Houses one lamp on the side of a camera's pressure tube, at up to 30 bar of sea water. 80 a year.

Datum: the tube's axis.

- The tube is 6061, 90 mm outside and 77 mm inside, with a 48.2 mm hole square to its axis. The joint must be permanent and tight.
- Glass: 36 mm across, 6 mm thick, with a 0.5 mm bevel round its back edge and an O-ring of 2 mm cord round its rim. The sea pushes it in with 3 × π/4 × 36² = 3.05 kN.
- A ring with an M46 × 1 internal thread, 8 mm deep overall, screws on over the front and keeps the glass flush with the rim.
- Behind the glass, from the back: a 15 W LED module 29.6 mm across and 2 mm thick, which must shed its heat, then a reflector 29.8 mm across and 12 mm long that may not touch the glass.
- The LED's wires go on into the tube, which is dry.

A permanent tight joint to a 6061 tube means a weld, so the barrel is 6061 too. It is turned to 48 mm for the 48.2 mm hole. It begins 31 mm from the tube's axis, which lets it line nearly the whole wall, and ends at 57 mm. Welding distorts it, so the window seat is finished afterwards.

The glass rests on a ledge 3 mm wide, and bears on it inside its bevel, from 30 to 35 mm: 3,050 N on π/4 × (35² - 30²) = 255 mm² is 12 MPa. Round its edge a groove 1.55 mm wide squeezes the 2 mm cord by 22 %. The M46 × 1 thread runs outside the rim to a relief, so the ring can seat fully.

The 30 mm bore takes module and reflector and leaves 0.5 mm before the glass, so the glass bears on its ledge alone. The floor is 5.5 mm thick, with a 5 mm hole for the wires. Its back is dry, so the LED's heat runs outward through it to the barrel's wall and on into the wet metal; the thickness gives it a broad way.

CAD program (build123d, mm):

```python
"""Lamp barrel."""

from collections import namedtuple
from build123d import *

ON_BASE = (Align.CENTER, Align.CENTER, Align.MIN)
Drilled = namedtuple("Drilled", "at along d depth sink flat ream tap thread", defaults=(0, False, False, 0, 0))
Window = namedtuple("Window", "d t")
LAMP_WINDOW = Window(36, 6)
LEDGE = 3
GLAND_W = 1.55
GLAND_DEPTH = 2.8
BEZEL_THREAD = 10
BEZEL_L = 8


def port_mouth(window, front):
    """From the thread's shoulder over the front rim down to the ledge that bears the window."""
    thread, gland, seat = window.d + BEZEL_THREAD, window.d + 2 * GLAND_W, window.d + 0.2
    return [(thread - 1.6, front - BEZEL_L - 1), (thread - 1.6, front - BEZEL_L + 1), (thread, front - BEZEL_L + 1), (thread, front, -0.6), (gland, front, -0.3),
            (gland, front - GLAND_DEPTH), (seat, front - GLAND_DEPTH), (seat, front - window.t), (window.d - 2 * LEDGE, front - window.t)]


LED_T, REFLECTOR_L, REFLECTOR_GAP = 2, 12, 0.5  # the gap leaves the window on its ledge alone
LAMP_BARREL_D = 48
LAMP_BACK = 31
LAMP_FRONT = 57
LAMP_FLOOR = LAMP_FRONT - LAMP_WINDOW.t - REFLECTOR_GAP - REFLECTOR_L - LED_T
LAMP_BARREL_SECTION = [(5, LAMP_BACK), (LAMP_BARREL_D, LAMP_BACK, -0.5), (LAMP_BARREL_D, LAMP_FRONT - BEZEL_L - 1), *port_mouth(LAMP_WINDOW, LAMP_FRONT),
                       (LAMP_WINDOW.d - 2 * LEDGE, LAMP_FLOOR), (5, LAMP_FLOOR)]


def outline(corners):
    """A polygon whose corners are rounded or chamfered."""
    with BuildSketch(mode=Mode.PRIVATE) as sketch:
        with BuildLine():
            Polyline(*[c[:2] for c in corners], close=True)
        make_face()
        for u, v, size in (c for c in corners if len(c) > 2):
            corner = sketch.vertices().sort_by_distance((u, v, 0))[0]
            if size > 0:
                fillet(corner, size)
            else:
                chamfer(corner, -size)
    return sketch.sketch


def half_section(section):
    """The half section of a turned piece, in the XZ plane."""
    return Plane.XZ * outline([(c[0] / 2, *c[1:]) for c in section])


def drill(holes):
    """Cuts the holes in the part being built: drill point, thread at its major diameter, countersink."""
    for size in dict.fromkeys(hole[2:] for hole in holes):
        hole = Drilled(None, None, *size)
        with Locations(*[Plane(h.at, z_dir=h.along) for h in holes if h[2:] == size]):
            Cylinder(hole.d / 2, hole.depth, align=ON_BASE, mode=Mode.SUBTRACT)
            if not hole.flat:
                with Locations((0, 0, hole.depth)):
                    Cone(hole.d / 2, 0, 0.3 * hole.d, align=ON_BASE, mode=Mode.SUBTRACT)
            if hole.tap:
                Cylinder(hole.tap / 2, hole.thread, align=ON_BASE, mode=Mode.SUBTRACT)
            if hole.sink:
                Cone(hole.sink / 2, 0, hole.sink / 2, align=ON_BASE, mode=Mode.SUBTRACT)


section = LAMP_BARREL_SECTION
holes = ()

with BuildPart() as piece:
    revolve(half_section(section), Axis.Z)
    drill(holes)

result = piece.part
```
